At the back of a robot, this panel holds the switch, charging socket and fan, sunk so that hardly anything sticks out. Datum: the panel's middle, 331 above the floor and 226 behind the robot's axis; x left, z up.

- Two upright ears ahead of it, faces 2.5 forward of the datum: M4 nuts at x ±80, z ±18.
- The surrounding cover has an opening 201 × 75, and moves 5 sideways and 10 forward. Its outer face curves, about 34 behind the datum in the middle.
- Fan 60 × 15, holes on a 50 square, at x 35.
- Main switch, 22 mm thread, (−17, −15); sonar M18 (−17, 17); fuse holder M14 (−52, 16); XLR socket, 23.6 body, (−52, −15), M3 at (±9.5, ∓12) from its middle.
- Fingers must stay out of the fan.
- 100 a year.

A box with a curved rim and some twenty openings, needed 100 times a year, suits printing in PA12: no tool, and every hole comes with the part. It is then painted.

The floor is 2.5 mm thick, so its inner face lies on the ears. The tub is 184 by 66 mm inside, which holds all five units side by side. With 2.5 mm walls it is 189 by 71 mm outside, and leaves the moving cover 6 mm at each side and 2 mm above and below. The rim follows the cover's curve and stands 1 mm proud of it at rest.

The fan blows through seven slots, 3.5 mm wide and 50 mm long, too narrow for a finger. The round holes have 0.5 mm of play on their units, except the socket's, which is 24 mm. Four 4.5 mm holes take the screws to the ears from outside.

The part in OpenSCAD (millimetres):

```openscad
/* Hatch. A sunk panel for fan, switch, fuse, charge socket and rear sonar. It stays on its two ears, and the surrounding cover slides over it.
Origin on the floor, at the robot's axis: the panel's middle is at (0, 226, 331). x left, y back, z up. */

$fn = 96;

eps = 0.1;
M3_CLEAR = 3.4;  // clearance holes for screws
M4_CLEAR = 4.5;
FAR = 800;  // length of a cut that goes through everything
BODY = [[272, 90], [279, 135], [283, 190], [280, 245], [270, 300], [249, 360], [216, 420], [184, 480], [160, 540], [150, 620]];  // radius, height
HATCH_Z = 331;
HATCH_T = 2.5;
HATCH_TUB = [184, 66];
HATCH_FLOOR = 226;
HATCH_SCREWS = [160, 36];
FAN = 60;
FAN_HOLES = 50;
FAN_X = 35;
SWITCH_AT = [-17, -15];
SONAR_AT = [-17, 17];
SONAR_HOLE = 18.5;
FUSE_AT = [-52, 16];
FUSE_D = 14;
JACK_AT = [-52, -15];
JACK_D = 24;
JACK_HOLES = [[9.5, 12], [-9.5, -12]];
PANEL_HOLE = 22.5;

// The corners of a hole pattern.
function grid(width, depth, at = [0, 0]) =
    [for (x = [width / 2, -width / 2], y = [depth / 2, -depth / 2]) at + [x, y]];

JACK_SCREWS = [for (p = JACK_HOLES) [JACK_AT[0] + p[0], JACK_AT[1] - p[1]]];

// The body line is a smooth cubic spline, with a given direction at each end.
LAST = len(BODY) - 1;
SPAN = [for (i = [0 : LAST - 1]) norm(BODY[i + 1] - BODY[i])];
START = [0.18, 1] / norm([0.18, 1]);

function slopes(m, rounds) = rounds == 0 ? m : slopes(
    [for (i = [0 : LAST])
        i == 0 || i == LAST ? m[i] :
        let (a = SPAN[i - 1], b = SPAN[i])
        (3 * ((BODY[i] - BODY[i - 1]) / (a * a) + (BODY[i + 1] - BODY[i]) / (b * b))
            - m[i - 1] / a - m[i + 1] / b) / (2 / a + 2 / b)],
    rounds - 1);

SLOPES = slopes([for (i = [0 : LAST]) i == 0 ? START : [0, 1]], 40);

// Point at u = 0..1 of span i, moved square to the line by the inset.
function body_line(i, u, inset) =
    let (
        p = BODY[i], q = BODY[i + 1],
        m = SLOPES[i] * SPAN[i], n = SLOPES[i + 1] * SPAN[i],
        c = 3 * (q - p) - 2 * m - n,
        d = 2 * (p - q) + m + n,
        t = m + 2 * u * c + 3 * u * u * d
    )
    p + u * m + u * u * c + u * u * u * d + inset * [-t[1], t[0]] / norm(t);

// The turned form of the surrounding cover around the hatch, inset from its outer face; a negative inset stands proud of it.
module belly(inset = 0) {
    steps = 16;
    points = [for (k = [0 : 3 * steps])
        let (i = min(5, 3 + floor(k / steps)))
        body_line(i, k / steps - (i - 3), inset)];
    rotate([0, 0, 60])
        rotate_extrude(angle = 60, $fn = 480)
            polygon(concat(points, [[0, points[3 * steps][1]], [0, points[0][1]]]));
}

// z points into the robot
module on_hatch() {
    translate([0, HATCH_FLOOR, HATCH_Z]) rotate([90, 0, 0]) children();
}

module rounded_rectangle(size, r) {
    offset(r = r) square([size[0] - 2 * r, size[1] - 2 * r], center = true);
}

module holes(points, diameter) {
    for (p = points) translate(p) circle(d = diameter);
}

module slot(length, width) {
    hull()
        for (y = [-1, 1])
            translate([0, y * (length - width) / 2]) circle(d = width);
}

module openings() {
    for (x = [-18 : 6 : 18])
        translate([FAN_X + x, 0]) slot(FAN - 10, 3.5);
    holes(grid(HATCH_SCREWS[0], HATCH_SCREWS[1]), M4_CLEAR);
    holes(grid(FAN_HOLES, FAN_HOLES, [FAN_X, 0]), M4_CLEAR);
    holes([SWITCH_AT], PANEL_HOLE);
    holes([FUSE_AT], FUSE_D + 0.5);
    holes([SONAR_AT], SONAR_HOLE);
    holes([JACK_AT], JACK_D);
    holes(JACK_SCREWS, M3_CLEAR);
}

module hatch() {
    difference() {
        intersection() {
            on_hatch()
                translate([0, 0, HATCH_T - FAR])
                    linear_extrude(FAR)
                        rounded_rectangle([for (v = HATCH_TUB) v + 2 * HATCH_T], 4 + HATCH_T);
            belly(-1);
        }
        on_hatch() {
            translate([0, 0, -FAR])
                linear_extrude(FAR) rounded_rectangle(HATCH_TUB, 4);
            translate([0, 0, -1])
                linear_extrude(HATCH_T + 1 + eps) openings();
        }
    }
}

hatch();
```
